The fan of a floor robot blows upward beside the left wheel, while the outlet grille lies behind that wheel. This part leads the air there. Places are from the body's centre, x right and y forward, heights from the floor.

- Fan outlet: x -92 to -72, y 41 to 59, with a soft foam ring on its face at 54.65; its opening is 16 × 14.
- The wheel's housing has a flat roof at 56.0, with bosses for 2.2 mm screws at (-141.5, -18) and (-140, 34).
- The wheel's hump rises through that roof as far out as x = -124.9, between y = -30 and 30.
- A coil spring, 8 thick, runs at x = -130 from 58.4 high at y = -20.5 down to 50.3 at y = 46. It must stay free. Its rear anchor rises through the roof to 61.4, at x -135.6 to -123.4, y -25.4 to -22.9.
- The robot's deck covers everything. Its underside is flat at 72.6 as far as 155 from the centre, and steps up to 75.2 beyond.
- The body's outer wall stands 153.7 from the centre ahead of y = -9, and 162 behind.
- The room behind the grille lies below x -150 to -127, y -72 to -42.
- The air is filtered, at little pressure. 50,000 a year.

The deck already offers a flat ceiling, so the duct needs no lid of its own. It is an open ABS trough, 16.5 mm deep with 1.6 mm walls, whose rim ends 0.1 mm under the deck. The air is clean and near room pressure, so what escapes through that gap does no harm. From about y = -35 rearward the outer wall stands under the deck's step, and the gap there is 2.7 mm; what escapes there sinks into the room behind the grille all the same.

From the fan it runs outward ahead of the wheel, then rearward past the hump with 1.7 mm to spare. The spring crosses its way. The floor rises over it as a tunnel, which leaves about 260 mm² beside and above; the fan's opening has 224 mm², so the tunnel is not the narrowest place.

The floor opens over the fan and again at the rear end, above the room behind the grille. At 56.0 mm it squeezes the foam ring to 1.35 mm. Two screws hold the trough, and it is moulded with a straight pull.

CAD program (FreeCAD, mm):

```python
"""Exhaust duct. A trough round the left wheel, closed by the deck; it ends over the room behind the left grille."""

import math

import FreeCAD as App
import Part
from FreeCAD import Vector

DRAFT = 0.6
LIGHT = 1.6
SMALL_CLEAR = 2.5
Z_CEILING = 72.6
Z_WELL_ROOF = 56.0
SPRING_X, SPRING_SLOT, SPRING_ANCHOR = 130.0, 9.2, (-20.5, 58.4)  # y and z of the face on which the rear hook bears
PORT = (-92.0, -72.0, 41.0, 59.0)
EXHAUST_SCREWS = ((-141.5, -18), (-140, 34))
EXHAUST = ((-70.5, 39), (-70.5, 61), (-95, 61), (-104, 58.5), (-140, 58.5), (-146, 44), (-151, 20), (-152.5, -10), (-150, -52), (-143, -72), (-126.5, -72),
           (-126.5, 39))
Y_BULKHEAD = -41.2


def corners(points, r, inset, z):
    """Centre, start, middle and end of each corner's arc; the points run counterclockwise."""
    points = [Vector(x, y, z) for x, y in points]
    arcs = []
    for before, point, after in zip(points[-1:] + points[:-1], points, points[1:] + points[:1]):
        a = (point - before).normalize()
        b = (after - point).normalize()
        n0, n1 = Vector(a.y, -a.x, 0), Vector(b.y, -b.x, 0)  # outward
        middle = (n0 + n1).normalize()
        side = 1 if a.cross(b).z > 0 else -1  # -1 at an inside corner
        centre = point - middle * (side * r / middle.dot(n0))
        radius = side * r - inset
        arcs.append((centre, centre + n0 * radius, centre + middle * radius, centre + n1 * radius))
    return arcs


def outline(points, r, inset, z):
    """Face with rounded corners, moved inwards by the inset."""
    arcs = corners(points, r, inset, z)
    edges = []
    for (_, start, middle, end), following in zip(arcs, arcs[1:] + arcs[:1]):
        if start.distanceToPoint(end) > 1e-6:
            edges.append(Part.Arc(start, middle, end).toShape())
        edges.append(Part.LineSegment(end, following[1]).toShape())
    return Part.Face(Part.Wire(edges))


def prism(points, r, inset, z0, z1):
    """Solid that has the outline at z0 and narrows by the draft on its way to z1."""
    far_inset = inset + abs(z1 - z0) * math.tan(math.radians(DRAFT))
    near = corners(points, r, inset, z0)
    far = corners(points, r, far_inset, z1)
    faces = [outline(points, r, inset, z0), outline(points, r, far_inset, z1)]
    for i in range(len(near)):
        j = (i + 1) % len(near)
        centre, start, _, end = near[i]
        u, v = start - centre, end - centre
        faces.append(Part.makeLine(start, far[i][1]).revolve(centre, u.cross(v), math.degrees(u.getAngle(v))))
        faces.append(Part.Face(Part.makePolygon([end, near[j][1], far[j][1], far[i][3], end])))
    return Part.makeSolid(Part.makeShell(faces))


def spring_tunnel(extra=0.0):
    """Room for the left wheel's spring under the exhaust duct."""
    y, z = SPRING_ANCHOR
    section = [(y - 6.5 - extra, Z_WELL_ROOF - 1), (y - 6.3 - extra, z + 4.8 + extra), (y, z + 4.8 + extra), (y + 65 + 8 * extra, Z_WELL_ROOF - 1)]
    wire = Part.makePolygon([Vector(-160, a, b) for a, b in section + section[:1]])
    tunnel = Part.Face(wire).extrude(Vector(60, 0, 0))
    x = -SPRING_X - SPRING_SLOT / 2 - 1.4 - extra
    run = (Z_CEILING - Z_WELL_ROOF + 1) * math.tan(math.radians(DRAFT))
    limits = [(x, Z_WELL_ROOF - 1), (-100, Z_WELL_ROOF - 1), (-100 - run, Z_CEILING), (x + run, Z_CEILING)]
    wire = Part.makePolygon([Vector(a, -60, b) for a, b in limits + limits[:1]])
    return tunnel.common(Part.Face(wire).extrude(Vector(0, 140, 0)))


floor = Z_WELL_ROOF + LIGHT
x0, x1, y0, y1 = PORT

part = prism(EXHAUST, 3, 0, Z_CEILING - 0.1, Z_WELL_ROOF)
part = part.cut(prism(EXHAUST, 3, LIGHT, Z_CEILING - 0.1, floor).cut(spring_tunnel(LIGHT)))
part = part.cut(spring_tunnel())

outlet = outline(EXHAUST, 3, 3, Z_WELL_ROOF).extrude(Vector(0, 0, LIGHT))
outlet = outlet.common(Part.makeBox(160, Y_BULKHEAD - 1 + 80, LIGHT, Vector(-160, -80, Z_WELL_ROOF)))
port = [(x0 + 2, y0 + 2), (x1 - 2, y0 + 2), (x1 - 2, y1 - 2), (x0 + 2, y1 - 2)]
part = part.cut(outline(port, 1, 0, Z_WELL_ROOF).extrude(Vector(0, 0, LIGHT)))
part = part.cut(outlet)

for x, y in EXHAUST_SCREWS:
    part = part.cut(Part.makeCylinder(SMALL_CLEAR / 2, LIGHT, Vector(x, y, Z_WELL_ROOF)))

result = part
Part.show(result)
```
